We need the piece that joins a prosthetic hand to the ball joint at the end of the forearm. Zero is the ball's centre, positive toward the hand.

The ball's steel stud has a hexagon 8.92 mm across flats up to 11 mm, its corners turned to 10.2 mm, then an 8.92 mm round pilot that ends at 13.5 mm. An M4 screw comes through the stud from the ball's side, with its tip at 19.5 mm. The stud must come off again. The joint's nose is 14.5 mm across with a 0.4 mm rounded edge, ends at 5 mm, and has to tilt 20° any way.

The hand has a flat face of 33 x 25 mm, with a 16 mm bore 3.5 mm deep, then an M12 x 1.5 thread to 17.5 mm depth. Keep that face within 20 mm of the ball. Bending is 1 N m, and there is sweat. 600 a year.

Nearly everything here is round and on one axis, so it is turned from 7075-T6 and anodised against sweat. The near face stands 6.4 mm from the ball's centre. Left flat, it would stop the nose at about 12° of tilt; a dish 15 mm wide and 0.85 mm deep gives 21°.

A 9 mm hexagon is broached to 11.3 mm, and a 9 mm round pocket goes on to 13.5 mm, where the stud seats. The 0.08 mm of play leaves room for coatings and lets the stud slip out. The M4 thread starts at the pocket's floor, so the screw has 6 mm of hold.

On the hand's side, a 42 mm flange 5 mm thick backs the hand's face. A 15.96 mm pilot centres the hand, and the M12 thread ends 1 mm short of the end of the hand's thread. Its relief is 9.8 mm round the M4 hole: 1,000 / 90 = 11 MPa.

The part in CadQuery (millimetres):

```python
"""Wrist disc."""

from math import cos, radians
import cadquery as cq

EDGE = 0.3  # broken edge
LEAD = 0.5  # lead-in chamfer
RUN = 0.04  # running clearance, off the shaft
M4 = 4
M4_PITCH = 0.7
M4_CORE = M4 - M4_PITCH
BALL_IN = 5
POCKET_D, STUD_END = 9, 13.5  # the stud slips into the disc on a pilot and a hexagon of the same size, and comes off with its screw
KEY_END = 11
STUD_SEAT = -0.5
STUD_SCREW_L = 20
NOSE_GAP = 1.4
BOSS_D, BOSS_H = 29, 1.4
DISH_D, DISH_H = 15, 0.85
BOSS_AT = BALL_IN + NOSE_GAP  # from the ball centre
POCKET_END, KEYWAY_END, SCREW_END = STUD_END - BOSS_AT, KEY_END + EDGE - BOSS_AT, STUD_SEAT + STUD_SCREW_L - BOSS_AT  # from the face of the boss
WRIST_DISC_D, WRIST_DISC_T = 42, 5
PILOT_D, PILOT_L = 16, 3
HAND_THREAD = 12
HAND_THREAD_L = 16.5
HAND_RELIEF_D, HAND_RELIEF_L = 9.8, 2.3


def half_section(*points):
    """The profile to revolve about Z, through (diameter, z)."""
    return cq.Workplane("XZ").polyline([(d / 2, z) for d, z in points]).close()


def disc_underside(diameter):
    """From the pocket for the ball stud, over dish and boss, to the rim; the boss's face is z = 0."""
    return [(M4, POCKET_END), (POCKET_D, POCKET_END), (POCKET_D, DISH_H + EDGE), (POCKET_D + 2 * EDGE, DISH_H), (DISH_D, DISH_H), (DISH_D, 0), (BOSS_D - 2 * LEAD, 0), (BOSS_D, LEAD),
            (BOSS_D, BOSS_H), (diameter - 2 * LEAD, BOSS_H), (diameter, BOSS_H + LEAD)]


def hexagon(across):
    return cq.Workplane("XY").polygon(6, across / cos(radians(30)))


d, face = WRIST_DISC_D, BOSS_H + WRIST_DISC_T
pilot, end, start, tapped = face + PILOT_L, face + HAND_THREAD_L, (HAND_THREAD - HAND_RELIEF_D) / 2, SCREW_END + 2 * M4_PITCH

disc = half_section(
    *disc_underside(d), (d, face - LEAD), (d - 2 * LEAD, face), (PILOT_D - RUN, face), (PILOT_D - RUN, pilot - EDGE), (PILOT_D - RUN - 2 * EDGE, pilot),
    (HAND_RELIEF_D, pilot), (HAND_RELIEF_D, pilot + HAND_RELIEF_L), (HAND_THREAD, pilot + HAND_RELIEF_L), (HAND_THREAD, end - start), (HAND_RELIEF_D, end),
    (M4_CORE, end), (M4_CORE, tapped), (M4, tapped),
).revolve(360, (0, 0, 0), (0, 1, 0))

# the inner corners at the foot of the boss and of the pilot
disc = (
    disc.edges("%CIRCLE")
    .filter(lambda e: e.radius() < BOSS_D / 2 + EDGE and min(abs(e.Center().z - z) for z in (BOSS_H, face)) < 1e-3)
    .fillet(0.4)
)

result = disc.cut(hexagon(POCKET_D).extrude(KEYWAY_END))
```
